Inside the right flank of a massage chair one wall carries the outer panel, a hollow armrest top that opens toward it, and padding, while steel behind it takes the arm loads; 2,000 a year. With x outward from the middle, y backward, z up (mm), its seat side lies at x = 286 and the forearm needs room out to x = 352 above z = 570 to 625; an 8 mm steel plate lies behind it at x = 290, with M5 screws at (y,z) = (−220,352), (−130,342), (−10,328), (55,335), (−265,485), (−160,499), (−50,509), (55,480) and 20 mm posts at (−270,340), (−60,310), (110,300). Steel fingers 6 mm thick, 29 and 34 mm high, leaning 17°, pass at (−199,748) and (−14,802), 22 mm cable ways at (62,772) and (−10,440), armrest screws seat at x = 280 at (−172,756) and (87,832), and panel screws at (y,z,x) = (−470,240,361), (−330,540,375), (−100,660,382), (330,780,377), (360,535,365), (100,400,375), (−150,232,366). The armrest's open side starts at its top front corner, (−216,762), and rises 17° backward; it is 342 mm long, 36 mm high in front and 44 mm behind, with 3 mm walls.

The wall has to reach screw seats at many depths without thick lumps of plastic. ABS, injection moulded with a 4 mm wall, does it with hollow cones: seven rise outward to the panel's seats, and two inward to the armrest's.

The forearm's room is a recess formed in the same wall. Its sides lean 3°, because the mould's halves shut along them, and its corners are rounded by 2 mm inside and 6 mm outside. A round finger cup is sunk into its front.

Each steel finger gets a slot with 1.5 mm of play at its sides, so an arm load stays in the steel. The 21 mm holes clear the posts, which let the frame bolt up steel on steel.

Two pairs of ledges, 6 mm deep, stand inside the armrest's open edges and keep them from being pushed in. Five low ribs stiffen the flat areas beside the steel plate. The plastic enters through a web in the lower cable way, which is then drilled out, so no gate mark is left.

The part in build123d (millimetres):

```python
"""Right side carrier, in side view: X is the brief's y, and Y is its z.

The left one is drawn first, with the brief's x as Z, and then mirrored; so the right one's x = 286 lies at Z = -286.
"""

import math
from functools import cache
from build123d import *

WALL, BIG_WALL, DRAFT = 3, 4, 1
SHUT_OFF = 3  # the draft of an edge along which a mould's halves shut on each other
CLEAR_D = 4.6
INSIDE_R, OUTSIDE_R, ROOT_R = 0.5, 1.5, 0.25  # of a corner between two walls, and at the root of a rib; in wall thicknesses


def spot(frame, x=0, y=0, z=0):
    return tuple((frame * Pos(x, y, z)).position)


def oblong(u0, v0, u1, v1, r=0):
    return [(u0, v0, r), (u1, v0, r), (u1, v1, r), (u0, v1, r)]


LEAF = [(-582, 72, 60), (-572, 200, 900), (-455, 520, 900), (-365, 690, 260), (-216, 764, 60), (-45, 772, 40), (226, 847, 500), (440, 884, 85), (490, 740, 600),
        (527, 590, 300), (522, 492, 50), (275, 222, 1200), (60, 112, 1200), (-220, 36, 900)]
CARRIER_X, RECESS_X = 286, 352  # inner faces of the carrier and of its arm recess
RECESS_DRAFT, RECESS_FLARE = SHUT_OFF, 1.2  # the recess's sides lean, and widen its mouth
ARM_RECESS = [(-220, 1150), (-220, 738, 20), (-300, 660, 40), (-305, 570, 30), (200, 625, 100), (330, 612, 100), (640, 470), (640, 1150)]
CARRIER = [*LEAF[:5], (0, 855, 900), (208, 986, 10), (425, 950, 70), (476, 800, 300), *LEAF[9:]]
PANEL_SCREWS = [(-470, 240, 361), (-330, 540, 375), (-100, 660, 382), (330, 780, 377), (360, 535, 365), (100, 400, 375),
                (-150, 232, 366)]  # (y, z, x of the seat)
SHELL_POSTS = [(-270, 340), (-60, 310), (110, 300)]
SHELL_POST_D = 20
SHELL_PLATE_SCREWS = [(-220, 352), (-130, 342), (-10, 328), (55, 335), (-265, 485), (-160, 499), (-50, 509), (55, 480)]
CARRIER_RIBS = [(-390, 180, 520), (-330, 160, 500), (180, 260, 595), (235, 300, 590), (290, 330, 585)]  # (y, from z, to z)
ARM_WAYS, ARM_WAY_D = [(62, 772), (-10, 440)], 22  # for cables and hoses
ARM = Pos(0, -216, 762) * Rot(17, 0, 0)  # top of the consoles: Y backward, Z up
CONSOLE = [(0, 0, 2), (342, 0, 14), (342, -44, 14), (0, -36, 2)]
CONSOLE_SEAT = 280
CONSOLE_SCREWS = [(40, -19), (310, -22)]
ARM_BRACKETS = {"Front": (12, 261), "Rear": (205, 305)}  # they carry the console: (along it, from its top down to the foot)
BRACKET_THICK = 6
FINGER_PLAY, SLOT_PLAY, LEDGE_PLAY = 0.5, 1.5, 1  # of a bracket in the console, and in the covers that it passes; of a ledge in the console
CONSOLE_LEDGES, LEDGE_DEEP = [(58, 196), (214, 292)], 6  # on the carrier, inside the console's open edges
FINGER_CUP, FINGER_CUP_D, FINGER_CUP_DEEP = (-198, 622), 50, 16
ARM_CELL_SLOPE = math.degrees(math.atan2(CONSOLE[3][1] - CONSOLE[2][1], CONSOLE[2][0]))  # that of the console's underside


def outline(corners, z=0, inset=0):
    """The closed wire through rounded corners at height z, drawn in by inset. A radius that finds no room shrinks."""
    if sum(a[0] * b[1] - b[0] * a[1] for a, b in zip(corners, [*corners[1:], corners[0]])) < 0:
        corners = corners[::-1]
    count, points = len(corners), [Vector(c[0], c[1], z) for c in corners]
    ways = [(points[(k + 1) % count] - points[k]).normalized() for k in range(count)]
    turns = [math.atan2(ways[k - 1].cross(ways[k]).Z, ways[k - 1].dot(ways[k])) for k in range(count)]
    tans = [abs(math.tan(t / 2)) for t in turns]

    def fitted(places, radii):
        room = [0.97 * (places[(k + 1) % count] - places[k]).length / max(radii[k] * tans[k] + radii[(k + 1) % count] * tans[(k + 1) % count], 1e-9)
                for k in range(count)]
        return [r * min(1, room[k - 1], room[k]) for k, r in enumerate(radii)]

    radii = fitted(points, [c[2] if len(c) > 2 else 0 for c in corners])
    points = [p + Vector(0, 0, 1).cross(ways[k - 1] + ways[k]) * (inset / (1 + math.cos(turns[k]))) for k, p in enumerate(points)]
    radii = fitted(points, [r and max(r - math.copysign(1, t) * inset, r / 4) for r, t in zip(radii, turns)])
    ends = [(p - ways[k - 1] * (radii[k] * tans[k]), p + ways[k] * (radii[k] * tans[k])) for k, p in enumerate(points)]
    edges = []
    for k, (start, end) in enumerate(ends):
        if radii[k]:
            edges.append(Edge.make_tangent_arc(start, ways[k - 1], end))
        edges.append(Edge.make_line(end, ends[(k + 1) % count][0]))
    return Wire(edges)


def stack(corners, levels, ruled=False):
    """A loft through one outline at levels (z, inset)."""
    return Solid.make_loft([outline(corners, z, inset) for z, inset in levels], ruled)


def prism(corners, z0, z1, inset=0, draft=0):
    """An outline from z0 to z1, narrowing toward z1 by its draft."""
    if draft:
        return stack(corners, [(z0, inset), (z1, inset + abs(z1 - z0) * math.tan(math.radians(draft)))], True)
    return Solid.extrude(Face(outline(corners, z0, inset)), (0, 0, z1 - z0))


def block(x0, y0, z0, x1, y1, z1):
    return Solid.make_box(abs(x1 - x0), abs(y1 - y0), abs(z1 - z0), Plane((min(x0, x1), min(y0, y1), min(z0, z1))))


def peg(at, d, z0, z1, draft=0):
    """A round of diameter d at z0 that narrows toward z1."""
    plane = Plane((*at, z0), z_dir=(0, 0, z1 - z0))
    if draft:
        return Solid.make_cone(d / 2, d / 2 - abs(z1 - z0) * math.tan(math.radians(draft)), abs(z1 - z0), plane)
    return Solid.make_cylinder(d / 2, abs(z1 - z0), plane)


def tower(at, foot, top, inset=0):
    """A hollow cone that carries a screw's seat from the wall at foot to the height top."""
    high = abs(top - foot) - inset
    return peg(at[:2], 17 - 2 * inset + 2 * (high + 1) * math.tan(math.radians(4)), foot - math.copysign(1, top - foot),
               foot + math.copysign(high, top - foot), 4)


def edges_at(shape, z):
    return shape.edges().filter_by(lambda edge: all(abs((edge @ t).Z - z) < 1e-3 for t in (0, 0.5, 1)))


def roots(shape, z):
    """The wires round all that stands on the widest flat face at that height, the longest last."""
    face = shape.faces().filter_by(Plane.XY).filter_by(lambda face: abs(face.center().Z - z) < 1e-3).sort_by(SortBy.AREA)[-1]
    return ShapeList(face.inner_wires()).sort_by(SortBy.LENGTH)


def other_hand(shape, about=Plane.XY):
    with BuildPart() as part:
        add(shape)
        mirror(about=about, mode=Mode.REPLACE)
    return part.part


@cache
def inboard(depth=0):
    """All that lies inboard of the carrier's face, or of a face that much further out."""
    face, back = CARRIER_X + depth, RECESS_X + depth
    body = block(-700, -50, 200, 700, 1200, face).fuse(prism(ARM_RECESS, CARRIER_X - 5, back, -depth - RECESS_FLARE, RECESS_DRAFT))
    body = body.fillet(INSIDE_R * BIG_WALL + depth, edges_at(body, back))
    mouth = body.faces().filter_by(Plane.XY).sort_by(Axis.Z)[1].inner_wires()[0]
    return body.fillet(OUTSIDE_R * BIG_WALL - depth, mouth.edges())


def on_arm(corners):
    """Places along the console, in side view."""
    return [(*spot(ARM, 0, c[0], c[1])[1:], *c[2:]) for c in corners]


def carrier_towers(inset=0):
    return [tower(at, RECESS_X + 1 if at[1] > 600 else CARRIER_X + 1, at[2], inset) for at in PANEL_SCREWS]


def console_towers(inset=0):
    return [tower(at, RECESS_X + BIG_WALL - 1 + inset / 3, CONSOLE_SEAT, inset) for at in on_arm(CONSOLE_SCREWS)]


def console_room(along, play):
    """The heights of the console's hollow at its open side: its top and its bottom."""
    return -WALL - play, CONSOLE[3][1] + WALL + play - along * math.tan(math.radians(ARM_CELL_SLOPE))


def console_ledges():
    ribs = []
    for ends in CONSOLE_LEDGES:
        for k, inward in enumerate((-WALL, WALL)):
            edge = [(along, console_room(along, LEDGE_PLAY)[k], 1) for along in ends]
            ribs.append(prism(on_arm(edge + [(along, z + inward, r) for along, z, r in reversed(edge)]), RECESS_X + 1, RECESS_X - LEDGE_DEEP, draft=DRAFT))
    return ribs


def bracket_way(along, top, bottom):
    """The room round an arm bracket, in side view."""
    half = BRACKET_THICK / 2 + SLOT_PLAY
    return on_arm(oblong(along - half, bottom, along + half, top, 1))


def bracket_slots():
    return [prism(bracket_way(along, *console_room(along, FINGER_PLAY - SLOT_PLAY)), RECESS_X + BIG_WALL + 1, RECESS_X - 1, draft=-SHUT_OFF)
            for along, _ in ARM_BRACKETS.values()]


def finger_cup(inset=0):
    """The round hollow at the front of the arm recess."""
    bottom = RECESS_X + FINGER_CUP_DEEP + BIG_WALL - inset
    cup = peg(FINGER_CUP, FINGER_CUP_D + 2 * (BIG_WALL - inset), RECESS_X + 1 - inset / 2, bottom, 5)
    return cup.fillet(OUTSIDE_R * BIG_WALL - inset, edges_at(cup, bottom))


@cache
def make_left_side_carrier():
    floor = CARRIER_X + BIG_WALL
    with BuildPart() as part:
        add(inboard(BIG_WALL))
        add([*carrier_towers(), finger_cup()])
        add([prism(oblong(y - 1.2, low, y + 1.2, high), floor - 1, floor + 10, draft=0.5) for y, low, high in CARRIER_RIBS])
        fillet([*roots(part.part, floor)[:-1].edges(), *roots(part.part, RECESS_X + BIG_WALL).edges()], ROOT_R * BIG_WALL)
        add([inboard(), finger_cup(BIG_WALL), *(t.moved(Pos(0, 0, -0.5)) for t in carrier_towers(WALL))], mode=Mode.SUBTRACT)
        add([*console_towers(), *console_ledges()])
        fillet(roots(part.part, RECESS_X).edges(), ROOT_R * BIG_WALL)
        add([*console_towers(WALL), *bracket_slots()], mode=Mode.SUBTRACT)
        add(prism(CARRIER, 270, 400, 0, -0.5), mode=Mode.INTERSECT)
        add([peg(at[:2], CLEAR_D, 270, 400) for at in PANEL_SCREWS + on_arm(CONSOLE_SCREWS)], mode=Mode.SUBTRACT)
        add([peg(at, 5.8, 270, 370) for at in SHELL_PLATE_SCREWS] + [peg(at, SHELL_POST_D + 1, 270, 370) for at in SHELL_POSTS], mode=Mode.SUBTRACT)
        add([peg(at, ARM_WAY_D, 270, 370) for at in ARM_WAYS], mode=Mode.SUBTRACT)
    return part.part


@cache
def make_right_side_carrier():
    return other_hand(make_left_side_carrier())


result = make_right_side_carrier()
```
